A robot's tools bolt to this piece, whose front face is the datum and must follow ISO 9409-1-125-6-M10: 160 mm rim, 80 mm pilot bore, six M10 threads on a 125 mm circle and a 10 mm pin hole on the same circle. Behind it is a gear unit's turning output, 116 mm in diameter, with its face 16 mm behind the datum, twelve M8 threads on a 100 mm circle and an 8 mm pin that stands 8 mm out at 30 mm radius, midway in angle between two of the threads; the unit's standing case begins 27 mm behind the datum. It carries 180 kg of tool and load and a peak torque of 1,500 N m, its zero position must be checkable with a 6 mm gauge pin on the side opposite the unit's pin, and 20 are needed a year.

The standard fixes the front and the gear unit fixes the back, so the work is in fitting both patterns into little depth. I turn a 20 mm disc from heat-treated 42CrMo4, since the M10 threads are used at every tool change.

A recess 4 mm deep centres the disc on the 116 mm output. The rim then ends 7 mm in front of the standing case. Twelve M8 screws pass through from the front, their heads sunk 9 mm so that the tool sits flat. That leaves 7 mm under each head. At peak torque each screw's share is 1,500 / 0.05 / 12 = 2.5 kN, which friction must carry. The screws must be of class 12.9: each clamps with about 28 kN, and on clean, dry faces holds 0.15 x 28 = 4.2 kN. Class 8.8 clamps with 16.5 kN and holds 2.5 kN, with nothing to spare.

The M10 threads lie between the M8 heads in angle, with about 7 mm of metal between them. These threads and the tool's pin hole reach in to 57.5 mm radius. Run right through, they would cut 0.5 mm into the recess's wall, which lies at 58 mm, and a screw more than 16 mm deep would strike the output's edge before it clamped the tool. So both are blind. The threads are 11 mm deep, and their drill keeps its full width to 15.5 mm, 0.5 mm short of the recess's floor. The pin hole is reamed 13 mm deep, for 12 mm of pin. A tool's screws may go no more than 11 mm deep: longer ones jam at the thread's end and don't clamp the tool. In this steel 10 mm, the thread's own diameter, is enough. I ask the tool's designer for M10 x 25 screws through the tool's 15 mm flange, as 30 mm ones would go 15 mm deep. The pilot bore is 8 mm deep, and the output's pin enters a reamed hole in its floor. A 40 mm hole goes through the middle. A reamed 6 mm hole in the rim takes the gauge.

The part in CadQuery (millimetres):

```python
"""Tool flange. z = 0 is the back of its rim; the front face, the brief's datum, lies at z = 20."""

import cadquery as cq

PLAY = 0.06
PITCH = 1.5  # M10
TAP_DRILL = 8.5  # M10
CLEAR = 9  # M8
CLOCK_PIN = 8
MASTERING = (6, 9)  # a reamed hole on each side of each axis: a two-pin gauge drops into the pair at the axis's zero
CARRIER_D = 116
CARRIER_CIRCLE, CARRIER_COUNT = 100, 12
CARRIER_PIN_R = 30
TOOL_CIRCLE, TOOL_COUNT, TOOL_M = 125, 6, 10
TOOL_PILOT, TOOL_PIN, FLANGE_D, FLANGE_T = 80, 10, 160, 20  # ISO 9409-1-125-6-M10: 80 H7 bore, 160 h8 rim
EDGE = 1
TOOL_PIN_AT = TOOL_CIRCLE / 2
TOOL_THREAD_DEPTH, TOOL_PIN_DEPTH = 11, 13  # blind, as at full width they would break into the recess, whose floor lies 16 deep


def reamed(d, depth):
    """A blind hole for a pin, down from the origin; it ends in the drill's point."""
    return (
        cq.Workplane("XZ")
        .polyline([(0, 0), (0, -depth - 0.3 * d), (d / 2, -depth), (d / 2, 0)])
        .close()
        .revolve(360, (0, 0, 0), (0, 1, 0))
    )


# the turned piece, with its square outer corners chamfered
flange = (
    cq.Workplane("XY")
    .circle(FLANGE_D / 2)
    .extrude(FLANGE_T)
    .faces(">Z")
    .workplane()
    .cboreHole(40, TOOL_PILOT, 8)
    .faces("<Z")
    .workplane()
    .hole(CARRIER_D + PLAY, 4)
)
flange = flange.faces("<Z or >Z").edges().chamfer(EDGE)
flange = flange.edges(cq.selectors.RadiusNthSelector(0)).chamfer(EDGE)

# carrier bolts, tool bolts and the clocking pin
flange = (
    flange.faces(">Z")
    .workplane(origin=(0, 0, FLANGE_T))
    .polarArray(CARRIER_CIRCLE / 2, 180 / CARRIER_COUNT, 360, CARRIER_COUNT)
    .cboreHole(CLEAR, 14, 9)
    .faces(">Z")
    .workplane(origin=(0, 0, FLANGE_T))
    .polarArray(TOOL_CIRCLE / 2, 180 / TOOL_COUNT, 360, TOOL_COUNT)
    .cboreHole(TAP_DRILL, TOOL_M, TOOL_THREAD_DEPTH, TOOL_THREAD_DEPTH + 3 * PITCH)
    .faces(">Z")
    .workplane(origin=(0, 0, FLANGE_T))
    .pushPoints([(CARRIER_PIN_R, 0)])
    .hole(CLOCK_PIN)
)

# the tool's pin and the mastering mark
flange = flange.cut(reamed(TOOL_PIN, TOOL_PIN_DEPTH).translate((TOOL_PIN_AT, 0, FLANGE_T)))
flange = flange.cut(
    reamed(*MASTERING)
    .rotate((0, 0, 0), (0, 1, 0), -90)
    .translate((-FLANGE_D / 2, 0, FLANGE_T / 2))
)

result = flange
```
